- Connects a servo's arm to the hip of a robot leg and swings that leg fore and aft. Needed: 120 a year.
- All lengths are from the arm's pin. The hip joint's centre is 39.5 mm away.
- Servo end: the arm is 2.5 mm thick, its hole is 2.55 mm at 20 mm radius, and it turns on a 2.5 × 10 mm dowel pin. The servo's boss reaches to 5.1 mm from the arm's mid-plane. Arm and rod close to 37° and open to 116°.
- Hip end: a joint with a stem 3.47 mm in diameter and 12 mm long. Its shoulder is 6 mm from the joint's centre. A groove 2 mm wide, 2.2 mm in core, is centred 9.5 mm from the shoulder. The stem must be locked, and removable for repair.
- Load: up to 100 N, push or pull, with the servo stalled.

With only 100 N to carry, the joints set the section and not the stress. A 5/16 × 3/8 inch bar of 6061-T6 has room for a fork at one end and a stem socket at the other, and needs only sawing, milling, drilling, reaming and tapping.

The arm runs in a slot 3.97 mm wide that reaches 17 mm past the pin, so it can close to 37°. The dowel slips through one cheek (2.52 mm) and is pressed into the other (2.48 mm).

On the servo's side the bar would pass its boss with only 0.3 mm to spare. Taking 0.8 mm off that face, as far as 20 mm from the pin, makes it 1.1 mm.

The stem enters a 3.5 mm reamed socket. An M2.5 × 3 set screw comes down on its groove 9.5 mm from the end face. It has a 1.5 mm dog point, as its thread is too wide for the 2 mm groove, and is tightened on the groove's floor, so the stem is held in and cannot turn, yet comes out with a hex key. The bar is 37 mm long overall.

The model, in FreeCAD:

```python
"""Push rod."""

import FreeCAD as App
import Part
from FreeCAD import Vector
import math

IN_5_16 = 7.938
IN_3_8 = 9.525
IN_3_4 = 19.05
SET_D = 2.5
LEAD_IN = 0.3
POST_T = IN_3_4
ROD_W, ROD_T, ROD_TAIL, ROD_SLOT_W = IN_5_16, IN_3_8, 3.5, 3.97
SWING_ROD_L, SWING_ROD_SLOT = 39.5, 17
ROD_PIN_SLIP = 2.52
ROD_PIN_SEAT = 2.48
ROD_STEP = 0.8
ROD_STEP_END = 20
KNUCKLE_BACK = 6
STEM_L = 12
STEM_SEAT = 3.5
STEM_DRILL = 3.3
GROOVE_AT = POST_T / 2
SOCKET_REAM, SOCKET_DEPTH = STEM_L + 0.5, STEM_L + 1
SWING_ROD_END = SWING_ROD_L - KNUCKLE_BACK
X = Vector(1, 0, 0)
DOWN = Vector(0, 0, -1)


def stem_socket(end):
    """The lead-in, the reamed seat, the drilled hole and the drill's point, from x = end along -X."""
    mouth = Vector(end, 0, 0)
    seat_r, drill_r = STEM_SEAT / 2, STEM_DRILL / 2
    return [
        Part.makeCone(seat_r + LEAD_IN, seat_r, LEAD_IN, mouth, -X),
        Part.makeCylinder(seat_r, SOCKET_REAM, mouth, -X),
        Part.makeCylinder(drill_r, SOCKET_DEPTH, mouth, -X),
        Part.makeCone(drill_r, 0, drill_r / math.tan(math.radians(59)), mouth - X * SOCKET_DEPTH, -X),
    ]


def slot_cutter(slot):
    """A round-ended slot across the bar, open at the tail."""
    r, y = ROD_SLOT_W / 2, -ROD_W / 2
    a, b = Vector(-slot, y, -r), Vector(slot - r, y, -r)
    c, d = Vector(slot - r, y, r), Vector(-slot, y, r)
    wire = Part.Wire([
        Part.LineSegment(a, b).toShape(),
        Part.Arc(b, Vector(slot, y, 0), c).toShape(),
        Part.LineSegment(c, d).toShape(),
        Part.LineSegment(d, a).toShape(),
    ])
    return Part.Face(wire).extrude(Vector(0, ROD_W, 0))


def rod_blank(end, slot):
    """A bar with a slot and a cross-pin hole for the horn."""
    rod = Part.makeBox(end + ROD_TAIL, ROD_W, ROD_T, Vector(-ROD_TAIL, -ROD_W / 2, -ROD_T / 2))
    rod = rod.cut(slot_cutter(slot))

    step_z = ROD_T / 2 - ROD_STEP
    rod = rod.cut(Part.makeBox(2 * ROD_STEP_END, 2 * ROD_W, 2 * ROD_STEP, Vector(-ROD_STEP_END, -ROD_W, step_z)))

    rod = rod.cut(Part.makeCylinder(ROD_PIN_SEAT / 2, 2 * ROD_T, Vector(0, 0, -ROD_T)))
    top = Vector(0, 0, step_z)
    rod = rod.cut(Part.makeCylinder(ROD_PIN_SLIP / 2, ROD_T / 2, top, DOWN))
    return rod.cut(Part.makeCone(ROD_PIN_SLIP / 2 + LEAD_IN, ROD_PIN_SLIP / 2, LEAD_IN, top, DOWN))


rod = rod_blank(SWING_ROD_END, SWING_ROD_SLOT)
for cutter in stem_socket(SWING_ROD_END):
    rod = rod.cut(cutter)
rod = rod.cut(Part.makeCylinder(SET_D / 2, ROD_T / 2, Vector(SWING_ROD_END - GROOVE_AT, 0, ROD_T / 2), DOWN))

result = rod.removeSplitter()
Part.show(result)
```
